This is the black face, with room for printed port numbers, of a 1U rack panel for dry rooms, 30,000 a year, with sizes from the middle of its front: 482.6 x 43.7 mm, M6 rack holes 465.1 x 31.75 mm apart, under 450 mm wide behind the ears, neighbouring panels 0.75 mm away. Behind it sits a channel 445 mm long and 40.3 mm high, 2.5 to 10 mm back, with M2.5 threads above and below at x = ±65.5 and ±196.5, 5.5 mm back; it passes on a 50 N rearward push, and its 24 modules at 18.5 mm pitch need room for noses 14.5 mm wide, from 9.6 mm below centre to 7.2 above. A cable shelf hangs from the top edge by two hooks, 1.5 mm thick with outer faces at x = ±224.25, which pull rearward with up to 38 N at 4.6 mm back, and has M2.5 threads underneath at x = ±208 and ±218, also 5.5 mm back.

The plate needs a face, something to screw through from above and below, and stiffness between the ears. A channel in 1.5 mm DC01 steel gives all three. With 10 mm deep flanges its modulus at a window is about 75 mm³, so 50 x 465 / 4 = 5,800 N·mm causes about 80 MPa.

The flanges stand 40.7 mm apart inside, which leaves 0.2 mm a side for powder and play. Windows of 14.9 x 17.7 mm clear the noses by 0.4 mm above and 0.5 mm below.

Each flange end has a notch with its rear wall 4.7 mm back. Behind it the flange reaches out to x = 224.25, so a hook bears with its whole thickness. Bend reliefs, 2 x 5 mm, separate flanges and ears.

Heads must lie flush, so the twelve holes are countersunk. They come within 0.25 mm of the fold and are drilled after it. At 30,000 a year a progressive die does the rest, followed by black powder.

The model, in FreeCAD:

```python
"""Front plate. Face with ears and two flanges. Origin in the middle of the face."""

import FreeCAD as App
import Part
from FreeCAD import Vector

SHEET = 1.5
BEND_IN = 1
BEND_OUT = BEND_IN + SHEET
PUNCH_R = 0.75                          # corners of the trimmed outlines; catching edges stay square
SLACK = 0.5                             # opposite a seated face: two coats and the dies' scatter
WIDTH, HEIGHT = 482.6, 43.7
RACK_HOLES = (465.1, 31.75)
RACK_SLOT = (11, 7)
EAR_R = 2
PORTS, PORT_PITCH = 24, 18.5
PORT_W, PORT_R = 14.9, 0.5
CATCH_H = 19.2                          # in the frame: a module's rib and latch catch on its edges
WINDOW_H = 17.7                         # in the face: a module's nose sweeps 16.8 above the frame's sill as it swings in
WINDOW_Z = (WINDOW_H - CATCH_H) / 2 - SLACK
PANEL_DEPTH = 10
FOLD_L = 445
FLANGE_R = 2.5
NOTCH_Y = 4.7                           # rear wall of the notches; the arms hook into the upper two
RELIEF_W, RELIEF_DEPTH = 2, 5           # bend relief beside each ear; the upper two hold the hooks' noses
SCREWS, SCREW_PITCH, SCREW_Y = 4, 131, 5.5
SCREW_D = 2.5
HEAD_H = 1.5
SINK_D = SCREW_D + 2 * HEAD_H           # ISO 15065 countersink
CLEAR_D = 3.5                           # wide, so that the countersink leaves a land
SCREW_XS = [(i - (SCREWS - 1) / 2) * SCREW_PITCH for i in range(SCREWS)]
FOOT_XS = [-218, -208, 208, 218]        # two in each foot of the shelf, which keep the arm from swivelling
ARM_X = (FOLD_L + RELIEF_W + SHEET) / 2     # outer face of an arm, which stands in line with the reliefs

FLANGE = [(FOLD_L / 2, BEND_OUT), (FOLD_L / 2, NOTCH_Y), (ARM_X, NOTCH_Y), (ARM_X, PANEL_DEPTH)]


def rounded_block(width, height, radius, x=0, z=0):
    """Block as thick as the sheet, centred on x and z, with rounded corners."""
    block = Part.makeBox(width, SHEET, height, Vector(x - width / 2, 0, z - height / 2))
    corners = [e for e in block.Edges if e.BoundBox.XLength < 0.01 and e.BoundBox.ZLength < 0.01]
    return block.makeFillet(radius, corners)


def slot_block(length, width, x, z):
    """Slot along X, as thick as the sheet, centred on x and z."""
    r = width / 2
    d = (length - width) / 2
    a, b = Vector(x - d, 0, z - r), Vector(x + d, 0, z - r)
    c, e = Vector(x + d, 0, z + r), Vector(x - d, 0, z + r)
    outline = Part.Wire([
        Part.LineSegment(a, b).toShape(),
        Part.Arc(b, Vector(x + d + r, 0, z), c).toShape(),
        Part.LineSegment(c, e).toShape(),
        Part.Arc(e, Vector(x - d - r, 0, z), a).toShape(),
    ])
    return Part.Face(outline).extrude(Vector(0, SHEET, 0))


def countersunk_hole(x, z, direction):
    """Countersunk screw hole through a flange, from its outer face at z."""
    start = Vector(x, SCREW_Y, z)
    hole = Part.makeCylinder(CLEAR_D / 2, SHEET, start, direction)
    sink = Part.makeCone(SINK_D / 2, CLEAR_D / 2, (SINK_D - CLEAR_D) / 2, start, direction)
    return hole.fuse(sink)


# folds and flanges
fold = Part.makePlane(FOLD_L, SHEET, Vector(-FOLD_L / 2, 0, HEIGHT / 2 - BEND_OUT)).revolve(
    Vector(0, BEND_OUT, HEIGHT / 2 - BEND_OUT), Vector(-1, 0, 0), 90
)
points = [Vector(x, y, HEIGHT / 2) for x, y in FLANGE + [(-x, y) for x, y in reversed(FLANGE)]]
flange = Part.Face(Part.makePolygon(points + points[:1])).extrude(Vector(0, 0, -SHEET))
flange = flange.makeFillet(
    FLANGE_R,
    [e for e in flange.Edges if e.BoundBox.YMin > PANEL_DEPTH - 0.01 and e.BoundBox.ZLength > SHEET / 2],
)
upper = fold.fuse(flange)
lower = upper.mirror(Vector(0, 0, 0), Vector(0, 0, 1))

# face and ears
reliefs = [
    rounded_block(RELIEF_W, 2 * RELIEF_DEPTH, PUNCH_R, i * (FOLD_L + RELIEF_W) / 2, j * HEIGHT / 2)
    for i in (-1, 1) for j in (-1, 1)
]
windows = [
    rounded_block(PORT_W, WINDOW_H, PORT_R, (i - (PORTS - 1) / 2) * PORT_PITCH, WINDOW_Z)
    for i in range(PORTS)
]
fold_gaps = [
    Part.makeBox(FOLD_L, SHEET, 2 * BEND_OUT, Vector(-FOLD_L / 2, 0, j * HEIGHT / 2 - BEND_OUT))
    for j in (-1, 1)
]
rack_slots = [
    slot_block(*RACK_SLOT, i * RACK_HOLES[0] / 2, j * RACK_HOLES[1] / 2)
    for i in (-1, 1) for j in (-1, 1)
]
face = rounded_block(WIDTH, HEIGHT, EAR_R)
face = face.cut(fold_gaps).cut(rack_slots).cut(reliefs).cut(windows)

plate = face.multiFuse([upper, lower]).removeSplitter()
plate = plate.cut([countersunk_hole(x, HEIGHT / 2, Vector(0, 0, -1)) for x in SCREW_XS])
plate = plate.cut([countersunk_hole(x, -HEIGHT / 2, Vector(0, 0, 1)) for x in SCREW_XS + FOOT_XS])

result = plate.removeSplitter()
Part.show(result)
```
